Design the top and two long walls of a hydraulic oil tank for a mining rig. Two end plates, 4.8 mm thick and set flush with the shell's outline, and a floor sheet, 6.4 mm thick and reaching at least 15 mm past the shell on every side, are welded on to close it.

Datum: the rear end plate's outer face (x = 0), the tank's centreline (y = 0) and the top of the floor sheet (z = 0).
- Capacity at least 160 litres.
- Room: x up to 790, y ±300, z up to 480.
- A weld-in filler neck, 80 mm in diameter, stands on top at x = 150, y = 0.
- Two weld-in ports, 60 mm in diameter, pass the wall on the engine's side (negative y) at z = 50: return at x = 120, suction at x = 600.
- Oil of 870 kg/m³, no pressure beyond its own head; vibration and heat from the engine.
- Yearly need: 40.

A tank leaks at its welds, so I want few of them. Top and both long walls are one sheet of 4.8 mm S235 with two bends, and only the joints with floor, ends, neck and ports are left to weld.

The shell is 560 mm wide and 440 high. It is 770.5 long, which with the two end plates makes 780. Inside that holds 770 × 550 × 435 mm, about 184 litres.

The oil's head is 870 × 9.81 × 0.44 = 3.8 kPa. Even if it pressed on the whole wall, a strip 435 mm high resting freely at top and bottom would see about 24 MPa, so the walls need no ribs.

All three holes are cut in the flat. They are 0.4 mm larger than the neck and ports, which drop in and are welded round. At z = 50 the port holes begin 20 mm above the floor, well clear of its weld. The bends have an inner radius of 6 mm.

The part in build123d (millimetres):

```python
"""Oil tank shell."""

import math
from build123d import *

T3 = 3.04
T5 = 4.76
T6 = 6.35
BEND_DIE = {T3: (4, 25), T5: (6, 35), T6: (10, 50)}
TANK_WIDE = 560
TANK_HIGH = 440
OIL_TANK = (-120, 780)
FUEL_TANK = (-720, 480)
TANK_PORT, TANK_PORT_Z, FILLER_X, FILLER_D = 60, 50, 150, 80
TANK_PORTS = {OIL_TANK: ((600, 0), (120, 90)), FUEL_TANK: ((100, 90), (380, 90))}


def arc_wire(corners):
    """A closed wire from corners, each a point or an arc (start, middle, end)."""
    edges = []
    for here, after in zip(corners, corners[1:] + corners[:1]):
        if len(here) == 3:
            edges.append(Edge.make_three_point_arc(*here))
        if (after[0] - here[-1]).length > 1e-6:
            edges.append(Edge.make_line(here[-1], after[0]))
    return Wire(edges)


def corner(before, at, after, radius):
    """The arc that rounds the corner at a point of a path."""
    u, v = (before - at).normalized(), (after - at).normalized()
    half = math.radians(u.get_angle(v)) / 2
    return [at + u * radius / math.tan(half), at + (u + v).normalized() * (radius / math.sin(half) - radius), at + v * radius / math.tan(half)] if radius else [at]


def outline(*corners, r=0):
    """A polygon through corners (x, y) or (x, y, radius)."""
    at = [Vector(c[0], c[1]) for c in corners]
    return arc_wire([corner(at[k - 1], at[k], at[(k + 1) % len(at)], c[2] if len(c) > 2 else r) for k, c in enumerate(corners)])


def circle(d, at=(0, 0)):
    return Wire.make_circle(d / 2, Plane(origin=(at[0], at[1], 0)))


def holes(d, places):
    return [circle(d, at) for at in places]


def flat(outer, *cutouts):
    """The sketch of a plate: its outline less holes and windows, facing +Z."""
    face = Face(outer, [w for c in cutouts for w in (c if isinstance(c, list) else [c])])
    return face if face.normal_at().Z > 0 else -face


def folded(t, *points):
    """The section of a folded sheet: one face runs through the points, and the thickness lies to their left."""
    at, r = [Vector(p) for p in points], BEND_DIE[t][0]
    left = [Vector(0, 0, 1).cross(b - a).normalized() for a, b in zip(at, at[1:])]
    near, far = [tuple(at[0])[:2]], [tuple(at[0] + left[0] * t)[:2]]
    for p, u, v in zip(at[1:], left, left[1:]):
        outside = u.cross(v).Z > 0
        near.append((p.X, p.Y, r + t * outside))
        far.append((*tuple(p + (u + v) * t / (1 + u.dot(v)))[:2], r + t * (not outside)))
    return flat(outline(*near, tuple(at[-1])[:2], tuple(at[-1] + left[-1] * t)[:2], *far[::-1]))


def drill(plane, d, spots, depth=None):
    """Holes down from a plane, or right through."""
    extrude([plane * flat(c) for c in holes(d, spots)], -(depth or 4000), both=not depth, mode=Mode.SUBTRACT)


XY = Plane.XY
YZ = Plane.YZ
XZ = Plane.XZ
tank = OIL_TANK

half = TANK_WIDE / 2
with BuildPart() as part:
    extrude(YZ.offset(T5) * folded(T5, (half, 0), (half, TANK_HIGH), (-half, TANK_HIGH), (-half, 0)), tank[1] - 2 * T5)
    drill(XY.offset(TANK_HIGH + 1), FILLER_D + 0.4, [(FILLER_X, 0)], 10)
    drill(XZ.offset(half + 1), TANK_PORT + 0.4, [(x, TANK_PORT_Z) for x, _ in TANK_PORTS[tank]], 10)

result = part.part
```
